- Closes the bottom of a dog pen's door, between two upright legs.
- Datum: middle of the line joining the legs' lower ends.
- The legs are 15 mm deep, front to back. Their inner faces are 307 mm apart and cover the ends of this part completely.
- The door's mesh begins 24.5 mm up. A short wire 10 mm long hangs from it at the middle, in front, and must reach at least 5 mm down this part's face to be tacked there.
- The sill is 10 mm below the datum.
- Load: 150 N outward at the middle, if a dog shoves low on the door.
- The welded door is washed and oven cured, then hangs outdoors in rain.
- Needed: 30,000 a year.

With both ends closed by the legs, a hollow rail would trap wash water and hot air. Two 4 mm vents, 15 mm from the ends, open its underside for the wash and the oven, and later let rain out.

The rail is S235 tube, 15 mm deep to lie flush with the legs and 20 mm high, with a 1 mm wall. Its top stays 4.5 mm below the mesh, so the 10 mm tie wire overlaps its face by 5.5 mm. It is sawn square to 307 mm, to butt between the legs.

Taken as simply supported, it sees 150 × 307 / 4 / 298 = 39 MPa, far below the 235 MPa yield. Powder coat goes on with the finished door.

The model, in CadQuery:

```python
"""Door rail."""

import cadquery as cq

WIDTH = 787
TUBE, TUBE_WALL, TUBE_R = 15, 1, 1.5  # wall thickness
RAIL_H = 20
VENT_D, VENT_INSET = 4, 15  # vents and drains under the rails
SIDE_W = 221
DOOR_GAP = 4
OPENING = WIDTH - 2 * SIDE_W
DOOR_W = OPENING - 2 * DOOR_GAP
DOOR_SPAN = DOOR_W - 2 * TUBE


def end_vents(length):
    return [side * (length / 2 - VENT_INSET) for side in (-1, 1)]


length = DOOR_SPAN
vents = end_vents(DOOR_SPAN)
vent_depth = TUBE_WALL

bore = (
    cq.Workplane("XY", origin=(0, 0, RAIL_H / 2))
    .box(length, TUBE - 2 * TUBE_WALL, RAIL_H - 2 * TUBE_WALL)
    .edges("|X")
    .fillet(TUBE_R - TUBE_WALL)
)
vent_holes = (
    cq.Workplane("XY")
    .pushPoints([(x, 0) for x in vents])
    .circle(VENT_D / 2)
    .extrude(vent_depth)
)
tube = (
    cq.Workplane("XY", origin=(0, 0, RAIL_H / 2))
    .box(length, TUBE, RAIL_H)
    .edges("|X")
    .fillet(TUBE_R)
    .cut(bore)
    .cut(vent_holes)
)

result = tube
```
